- Shoulder armour of a toy footballer. It covers the screw that holds the left arm, and turns with the arm.
- Datum: the shoulder axis, with x outward from the robot's middle plane, y backward and z up (arm hanging), in mm.
- The arm's round hub is 10.4 across and ends at x = 28.6. A washer and screw head lie inside it; the head, 3.8 across, stands out to x = 29.1.
- Below the hub, a web joins it to the arm, 7.2 wide at x = 21.1 and 7.0 at its end, x = 31.6. The arm's flat plate lies under the pad at z = -5, out to x = 32.6.
- The chest's fixed shoulder ends at x = 20.6.
- The arm swings from 20 degrees back to 160 forward. Children will turn it by this part, against up to 30 mN m of friction.
- It goes on last, from outside, and stays on.
- 200,000 a year.

Since children turn the arm by the pad, it must not twist on the hub even if the bond is poor. I give it a slot for the arm's web, 7.2 mm wide at its far end, which keys it, and glue only has to keep it from coming off.

It is an ABS moulding with 1.2 mm walls, open toward the chest and drawn along the shoulder axis. Inside, a solid socket bored 10.48 mm fits over the last 3 mm of the hub. Beyond it an 8 mm recess clears the screw head, and the outer wall closes over that.

The pad starts at x = 21.1, which leaves 0.5 mm to the fixed shoulder. From there it is 13.2 mm deep and narrows outward, while its top falls away toward the tip. That gives the sloping look of armour, and draft as well. The underside is cut flat just above the arm's plate. Panels on the front, back and top are raised 0.22 mm. On the front and back, their lower edge runs straight at z = -4.1 from the open rim at x = 21.1, along the draw. An edge that starts at z = -1.6 and drops to -4.1 farther out has a 0.22 mm step that faces the chest, against the draw, and catches in the mould.

The part in build123d (millimetres):

```python
"""Left shoulder pad."""

import math
from functools import cache
from build123d import *

WALL = 1.2
RIB_DRAFT = math.tan(math.radians(0.6))
SHOULDER_X = 20.6
WASHER_D = 8
ARM_X = SHOULDER_X + 0.5
PAD = [(ARM_X, 6.6, 7.7, 4.3, 3.6), (28.3, 6.4, 7.5, 4.2, 3.5), (37.3, 4.8, -1.4, -3, 2.8)]  # (x, half depth, top, start of the bevel, half depth on top)
PAD_NOSE = [(15, -12), (25, -12), (40, -1.4), (40, 12), (15, 12)]  # (x, z)
PAD_BOTTOM = -4.9
PAD_PANEL = [(ARM_X, 3), (ARM_X, -4.1), (33, -4.1, 0.8), (34.4, -3, 0.4), (28, 3, 1)]  # raised on its front and back, and nowhere wider than at the rim, so that it leaves the mould: (x, z)
PAD_STRIPE = [(ARM_X, -2.3), (28.3, -2.3), (36, -1.6), (36, 1.6), (28.3, 2.3), (ARM_X, 2.3)]  # and along its top: (x, y)
PANEL_H = 0.22
ARM_HUB_D, ARM_HUB_X = 10.4, 28.6
ARM_WEB, ARM_WEB_X = 3.6, 31.6  # joins the hub to the arm: half width, end


def cornered(corners):
    return [(c[0], c[1], c[2] if len(c) > 2 else 0) for c in corners]


def inward(corners):
    """The normal of each side, pointing into the outline."""
    sides = list(zip(corners, corners[1:] + corners[:1]))
    turn = math.copysign(1, sum(a[0] * b[1] - b[0] * a[1] for a, b in sides))
    return [Vector(a[1] - b[1], b[0] - a[0]).normalized() * turn for a, b in sides]


def inset(corners, by):
    """The outline moved inward, by one size or by one for each side."""
    corners = cornered(corners)
    by = by if isinstance(by, list) else [by] * len(corners)
    normals, moved = inward(corners), []
    for k, (u, v, r) in enumerate(corners):
        m, n = normals[k - 1], normals[k]
        cross = m.X * n.Y - m.Y * n.X
        convex = math.copysign(1, m.dot(Vector(*corners[(k + 1) % len(corners)][:2]) - Vector(u, v)))
        radius = r and max(r - convex * min(by[k - 1], by[k]), 0.3)
        moved.append((u + (by[k - 1] * n.Y - by[k] * m.Y) / cross, v + (by[k] * m.X - by[k - 1] * n.X) / cross, radius))
    return moved


def outline(corners):
    """A closed wire through the corners, rounded where they have a radius."""
    corners, ends = cornered(corners), []
    for k, (u, v, r) in enumerate(corners):
        p = Vector(u, v)
        a, b = ((Vector(*c[:2]) - p).normalized() for c in (corners[k - 1], corners[(k + 1) % len(corners)]))
        half = math.acos(a.dot(b)) / 2
        ends.append((p + a * r / math.tan(half), p + (a + b).normalized() * (r / math.sin(half) - r), p + b * r / math.tan(half)) if r else (p, None, p))
    edges = []
    for (first, middle, last), (following, _, _) in zip(ends, ends[1:] + ends[:1]):
        edges += [Edge.make_three_point_arc(first, middle, last)] if middle is not None else []
        edges.append(Edge.make_line(last, following))
    return Wire(edges)


def lofted(plane, rows, wall=0, shut=(False, True), ruled=True):
    """A solid through rows of (height over the plane, outline). With a wall: the room inside it, which runs on past an end that isn't shut."""
    if wall:
        middles = [[(Vector(*a[:2]) + Vector(*b[:2])) / 2 for a, b in zip(c, c[1:] + c[:1])] for _, c in rows]
        slopes = [[(q - p).dot(n) / (rows[k + 1][0] - rows[k][0]) for p, q, n in zip(middles[k], middles[k + 1], inward(rows[k][1]))] for k in range(len(rows) - 1)]
        room = []
        for k, (height, corners) in enumerate(rows):
            near = slopes[max(k - 1, 0):k + 1]
            step = (wall if shut[0] else -1) if k == 0 else (-wall if shut[1] else 1) if k == len(rows) - 1 else 0
            pick = max if ruled else lambda sizes: sum(sizes) / len(sizes)
            room.append((height + step, inset(corners, [pick([s * step + wall * math.hypot(1, s) for s in side]) for side in zip(*near)])))
        rows = room
    return Solid.make_loft([plane.offset(height) * outline(corners) for height, corners in rows], ruled)


def slab(corners, start, end, plane=Plane.YZ):
    return Solid.extrude(Face(plane.offset(start) * outline(corners)), plane.z_dir * (end - start))


def opening(corners, start, end, plane=Plane.YZ):
    """A cut with draft, which has its outline at end and grows toward start."""
    return lofted(plane, [(start, inset(corners, -RIB_DRAFT * abs(end - start))), (end, inset(corners, 0))])


def box(u0, u1, v0, v1, r=0):
    return [(u0, v0, r), (u1, v0, r), (u1, v1, r), (u0, v1, r)]


def axis_plane(at, start, end, plane):
    return Plane(plane.from_local_coords((*at, start)), x_dir=plane.x_dir, z_dir=plane.z_dir * math.copysign(1, end - start))


def boss(at, d, root, tip, plane=Plane.YZ):
    """A round post, or the pin that cores a hole: d at its tip, with draft."""
    return Solid.make_cone(d / 2 + RIB_DRAFT * abs(tip - root), d / 2, abs(tip - root), axis_plane(at, root, tip, plane))


CUT = Mode.SUBTRACT
PLAN = Plane.XY
FRONT = Plane.XZ  # heights over it run toward -y
MIDDLE = (0, 0)


def pad_body(wall=0):
    rows = [(x, [(-half, -9), (half, -9), (half, knee, 1.4), (flat, top, 1.4), (-flat, top, 1.4), (-half, knee, 1.4)]) for x, half, top, knee, flat in PAD]
    return lofted(Plane.YZ, rows, wall) & slab(inset(PAD_NOSE, wall), -10, 10, FRONT)


def pad_underside():
    return opening(box(-10, 10, -12, PAD_BOTTOM - 0.15), 15, 40)


@cache
def make_left_pad():
    with BuildPart() as pad:
        add(pad_body())
        add([pad_body(-PANEL_H) & panel for panel in (slab(PAD_PANEL, -10, 10, FRONT), slab(PAD_STRIPE, -1, 10, PLAN))])
        add(pad_body(WALL), mode=CUT)
        add(slab(box(-9, 9, -9, 9), ARM_HUB_X - 3, 40) & pad_body(WALL / 2))  # socket for the arm's hub
        add([boss(MIDDLE, ARM_HUB_D + 0.08, ARM_X, ARM_HUB_X + 0.05), boss(MIDDLE, WASHER_D, 20, 40) & pad_body(WALL), opening(box(-ARM_WEB, ARM_WEB, -8, -1), 20, ARM_WEB_X + 0.1)], mode=CUT)
        add(pad_underside(), mode=CUT)
    return pad.part


result = make_left_pad()
```
